A drone's landing leg swings 69° up and down at every flight. It is made of two parallel plates and hangs between two brackets; one bush on each side carries it. Datum: the leg's middle plane, distances outward along the pivot.

- A stainless sleeve, 6.95 mm across, is fixed between the brackets as the axle.
- Each leg plate is 2 mm thick, from 2 to 4 mm, with a 9 mm reamed hole.
- The bracket's inner face is at 10 mm. The leg must stay centred between the brackets, yet swing freely.
- The opposite bush comes in from the other side and may reach the middle plane.
- A hard touchdown loads one bush with up to 600 N radially, because the leg's brace pushes off-centre.
- No lubrication in service; rain and dust.
- 900 a year.

The off-centre push tries to tip the leg on its axle, so the bearing should be as long as the room allows. The barrel runs 3.9 mm inward, through its plate and almost to the middle, and a flange runs 5.85 mm outward. That makes a bore 9.75 mm long, and 600 N presses on it with 600 / (7 × 9.75) = 9 MPa.

The flange also centres the leg: it ends 0.15 mm short of the bracket, which is all the side play on each side. At 11 mm across it gives the plate a shoulder to seat on.

The barrel is 9.03 mm, a 0.03 mm press fit, so the bush turns with the leg and wear stays in the bore. Phosphor bronze runs on stainless without regular oiling. It is turned from bar, and the bore is reamed to 7 mm.

CAD program (FreeCAD, mm):

```python
"""Leg bush. z = 0 is the barrel's inner end, 0.1 mm out from the leg's middle plane; z runs outward along the pivot."""

import FreeCAD as App
import Part
from FreeCAD import Vector

PLATE = 2
TUBE = 20
PRESS = 0.03
LEG_GAP = 4
LEG_AXLE_D = 7
LEG_BUSH_D = 9
LEG_BUSH_FLANGE_D = 11
LEG_END_PLAY = 0.15
LEG_FACE = LEG_GAP / 2 + PLATE


def rims(part, diameter, at):
    """The round edges of one diameter at one height."""
    edges = [e for e in part.Edges if isinstance(e.Curve, Part.Circle) and abs(e.Curve.Radius - diameter / 2) < 1e-4]
    return [e for e in edges if abs(e.Curve.Center.z - at) < 1e-4]


def bushing(steps, bore, edge=0.3):
    """A turned bush of (diameter, length) steps, from z = 0 up, with its ends broken."""
    cylinders = []
    z = 0
    for diameter, length in steps:
        cylinders.append(Part.makeCylinder(diameter / 2, length, Vector(0, 0, z)))
        z += length
    bush = cylinders[0].multiFuse(cylinders[1:]).removeSplitter()
    bush = bush.makeChamfer(edge, rims(bush, steps[0][0], 0) + rims(bush, steps[-1][0], z))
    return bush.cut(Part.makeCylinder(bore / 2, z + 2, Vector(0, 0, -1)))


def make_leg_bush():
    return bushing([(LEG_BUSH_D + PRESS, LEG_FACE - 0.1), (LEG_BUSH_FLANGE_D, TUBE / 2 - LEG_FACE - LEG_END_PLAY)], LEG_AXLE_D)


result = make_leg_bush()
Part.show(result)
```
